- Purpose: two arms, 32 mm apart, carry a release head out from a column. 2 a year.
- Datum: the column's front face, at the arm's mid-height.
- Column: 30 mm wide uprights; the arm's end butts on one.
- Gusset below: one M5 fixing on the underside's centre line, 43.5 mm out.
- Head bracket: its legs lie on the arms' inner sides, with M4 bolts at mid-height. They are 65 and 80 mm out on the left arm, and 15 and 30 mm out on the right, where a solenoid blocks the outer places.
- Bolt heads, 7 mm across and 4 mm high, must not stand out where hands pass.
- Cable mounts on top, 19 mm square: centred 50 mm out on the left, 36 and 84 mm on the right.
- Load: 20 N down, 173 mm out.

The bolt places are the puzzle, because left and right differ. On an arm 95 mm long, holes at 65 and 80 mm become 30 and 15 mm when the arm is turned end for end. One piece then serves both sides. That length also carries the outer cable mount, which ends at 93.5 mm.

I use 30 mm slotted profile in 6063-T6, sawn square. The gusset's nut sits in the lower groove and needs no hole. The 4.5 mm cross holes run from groove floor to groove floor. The floor is 9 mm deep, so a 4 mm bush and a 4 mm head end 1 mm below the outer side.

If one arm took the whole load, 20 N × 173 mm on about 1,950 mm³ would give 1.8 MPa.

CAD program (build123d, mm):

```python
"""Arm, drawn standing on end: z runs along it and x level across it, as the bolts do.

The origin is the middle of the end that butts on the column on the left; on the right the other end does.
"""

from build123d import *

CLEAR = {2: 2.2, 3: 3.4, 4: 4.5, 5: 5.5}  # clearance holes, ISO 273
PROFILE = 30
PROFILE_R = 2
GROOVE_MOUTH = 8.2
GROOVE_LIP = 2.1
GROOVE_W = 16.5
GROOVE_SIDE = 5  # depth at which the groove's sides turn in at 45 degrees
GROOVE_DEPTH = 9
CORE_D = 6.8
CORNER_HOLE_D = 4.2
CORNER_HOLE_PITCH = 23
CORE_THREAD, CORE_THREAD_L = 8, 24  # for tapped ends, of which the arm has none
ARM_L = 95
HEAD_BOLTS = (65, 80)
X = Vector(1, 0, 0)
Z = Vector(0, 0, 1)


def at(origin, z_dir=Z, x_dir=None):
    """A place whose z, and x if it matters, point the given ways."""
    return Plane(origin=origin, x_dir=x_dir, z_dir=z_dir).location


def profile_section():
    face = PROFILE / 2
    floor = GROOVE_W / 2 - (GROOVE_DEPTH - GROOVE_SIDE)
    half = [(face, GROOVE_MOUTH / 2), (face - GROOVE_LIP, GROOVE_MOUTH / 2), (face - GROOVE_LIP, GROOVE_W / 2), (face - GROOVE_SIDE, GROOVE_W / 2), (face - GROOVE_DEPTH, floor)]
    with BuildSketch() as section:
        RectangleRounded(PROFILE, PROFILE, PROFILE_R)
        with PolarLocations(0, 4):
            Polygon(*half, *[(x, -y) for x, y in reversed(half)], align=None, mode=Mode.SUBTRACT)
        Circle(CORE_D / 2, mode=Mode.SUBTRACT)
        with GridLocations(CORNER_HOLE_PITCH, CORNER_HOLE_PITCH, 2, 2):
            Circle(CORNER_HOLE_D / 2, mode=Mode.SUBTRACT)
    return section.sketch


length = ARM_L
cross_holes = HEAD_BOLTS
hole_d = CLEAR[4]
tapped_ends = ()

with BuildPart() as rail:
    extrude(profile_section(), amount=length)
    for z in cross_holes:
        with Locations(at((0, 0, z), X)):
            Hole(hole_d / 2)
    for z in tapped_ends:
        with Locations(at((0, 0, z), Z if z else -Z)):
            Hole(CORE_THREAD / 2, CORE_THREAD_L)

result = rail.part
```
